Design the lower cross member of a cabinet frame that also supports a gantry. It joins a pedestal to an end post 880 mm away; both are at least 270 mm deep. A control box of about 150 kg rests on it with its floor 285 mm above the ground, and a levelling foot below reaches up to 183 mm. Cables leave the box downward through two 64 mm ways. Each has a gland on top for 8 mm of wall, 2 mm of it the box's floor, and a grommet below for a 6 mm wall. The ways sit 130 and 215 mm from the pedestal, 40 mm from the member's centreline toward the door. The frame is welded and painted; 60 are needed a year.

Two heights and the cabinet's depth bound this member, and a closed section fills the space best. It is a box of S235, 270 × 100 × 6 mm, 880 mm long and welded at both ends. Hollow section isn't stocked in that size, and 60 pieces a year, some 53 m, don't pay for a special rolling. So two channels, each 270 mm wide and 50 mm high, are folded from 6 mm plate and welded together along the middle of the 100 mm sides, clear of the cable ways; the seams are ground flush. Folding leaves outer corners of about 15 mm radius, not the 9 mm drawn. The 100 mm height fits between levelling foot and box floor, and the 270 mm width supports the box across its depth.

Strength isn't the issue. The box's 1,470 N, spread over 880 mm, makes 162 N m, or about 1 MPa in the full section. The 6 mm wall is there for the glands and grommets and for welding to the frame.

Each cable way is a 64 mm hole through both the upper and the lower wall, drilled in a jig so that the two line up. The holes are 85 mm apart, which leaves 21 mm of wall between them.

The model, in CadQuery:

```python
"""Front plinth."""

import cadquery as cq

CAB_W = 270
CAB_WALL = 6
FRONT_BAY = 880
PLINTH = (CAB_W, 100, CAB_WALL)
DROPS = [(-40, -130), (-40, -215)]
WAY_D = 64


def tube(length, size):
    w, h, wall = size
    outer = cq.Workplane("XZ").rect(w, h).extrude(length).edges("|Y").fillet(1.5 * wall)
    inner = (
        cq.Workplane("XZ")
        .rect(w - 2 * wall, h - 2 * wall)
        .extrude(length)
        .edges("|Y")
        .fillet(0.5 * wall)
    )
    return outer.cut(inner)


drops = cq.Workplane("XY").pushPoints(DROPS).circle(WAY_D / 2).extrude(PLINTH[1], both=True)

result = tube(FRONT_BAY, PLINTH).cut(drops)
```
